Two of these, one each side, hold the pilot's camera in the nose of a quadcopter and shield its lens from branches that pass between the propellers. We build 500 craft, so 1,000 pieces a year.

Take the craft's centre as x = 0 and the mid-height between its two decks as y = 0. The decks are 3 mm thick, 30 mm apart and end at x = 133. Each has a slot of 12.05 x 2.05 mm, centred at x = 110, for this piece. Spacers hold the decks apart, and their screws can draw the decks down by a few hundredths.

The camera is 19 mm wide and fits between the two pieces. It has one M2 thread in each side, at x = 121, y = 0, and the pilot sets its tilt there. Its lens ends at x = 144. A spacer at x = 128 stands 2.5 mm outboard of the camera's side, and this piece must pass between them.

The slots are 2.05 mm wide, so the cheek is a flat piece of 2 mm phenolic laminate, routed to its outline. No bracket or screw is needed to hold it. A 12 mm tab above and below goes through each deck and ends flush with its outer face.

Between the tabs the cheek is 30.08 mm high, 0.08 more than the spacers, so the decks pinch it when they are screwed down. Small round reliefs at the tabs' roots let its edges seat fully on the decks.

Ahead of the decks the cheek has an upright front at x = 147, from y = -10 to y = 8, which then leans back to x = 141 at y = 18. Its corners are rounded to 3 mm. This front stays about 2 mm or more ahead of the lens from level to 30 degrees, so a branch across the nose meets the cheek first. One 2.2 mm hole takes the camera's side screw, and the camera tilts about it.

A plain point that ends at about x = 150 would shield the lens, which is 14 mm across, only near mid-height. With the camera level, the lens's upper and lower rims would stand 0.8 mm ahead of the point's sloping edges; tilted up by 30 degrees, the middle of the lens comes to x = 140.9, y = 11.5, which would be 3.4 mm ahead of the edge there. A front upright all the way to y = 18 would shield the lens too, but at 30 degrees it would stand 7 mm ahead of the glass and leave a view of 54 degrees to each side, taken from the middle of the glass. Leaning back, it stands 3.4 mm ahead and leaves 70.

The part above the cheek's top edge starts at x = 134, clear of the upper deck, and the corner there has a radius of 0.85 mm for the router. The same piece serves both sides, with this part upward.

The model, in OpenSCAD:

```openscad
// Camera cheek. Lies flat: x toward the nose, y upward from mid-height.

$fn = 96;

M2_CLEAR = 2.2;
PLATE_T = 3;
PLATE_GAP = 30;
NOSE_X = 133;
CAMERA_X = 121;
CHEEK_T = 2;
CHEEK_BACK = 100;
CHEEK_R = 3;
CHEEK_FRONT = [[147, -10], [147, 8], [141, 18]];  // stays 2 ahead of the lens, from level to 30 degrees of tilt
CHEEK_RISE = 134;  // from here it stands as high as the upper deck, and clear of it
TAB_X = 110;
TAB_W = 12;
TAB_RELIEF = 1.7;
CHEEK_PINCH = 0.08;  // so much taller than the standoffs, that the plates grip the cheeks

edge = (PLATE_GAP + CHEEK_PINCH) / 2;

function unit(v) = v / norm(v);

// The arc that rounds corner p, between its neighbours a and b
function fillet(a, p, b, r) =
    let (
        u = unit(a - p),
        v = unit(b - p),
        half = acos(u * v) / 2,
        centre = p + unit(u + v) * r / sin(half),
        first = p + u * r / tan(half) - centre,
        start = atan2(first[1], first[0]),
        turn = -sign(cross(u, v)) * (180 - 2 * half),
        steps = ceil($fn * abs(turn) / 360)
    )
    [for (i = [0:steps]) centre + r * [cos(start + turn * i / steps), sin(start + turn * i / steps)]];

// Corners are [point, radius]; radius 0 stays sharp
function rounded(corners) =
    let (n = len(corners))
    [for (i = [0:n - 1])
        let (p = corners[i][0], r = corners[i][1])
        each r == 0 ? [p] : fillet(corners[(i + n - 1) % n][0], p, corners[(i + 1) % n][0], r)];

module side() {
    difference() {
        union() {
            polygon(rounded([
                [[CHEEK_BACK, -edge], 0],
                [[NOSE_X, -edge], 0],
                [CHEEK_FRONT[0], CHEEK_R],
                [CHEEK_FRONT[1], CHEEK_R],
                [CHEEK_FRONT[2], CHEEK_R],
                [[CHEEK_RISE, CHEEK_FRONT[2][1]], 0],
                [[CHEEK_RISE, edge], TAB_RELIEF / 2],  // room for the router
                [[CHEEK_BACK, edge], 0]
            ]));
            translate([TAB_X, 0])
                square([TAB_W, PLATE_GAP + 2 * PLATE_T], center = true);
        }
        // reliefs at the tabs' roots
        for (x = [-1, 1], y = [-1, 1])
            translate([TAB_X + x * (TAB_W + TAB_RELIEF / 2) / 2, y * edge])
                circle(TAB_RELIEF / 2);
        translate([CAMERA_X, 0])
            circle(M2_CLEAR / 2);
    }
}

linear_extrude(CHEEK_T)
    side();
```
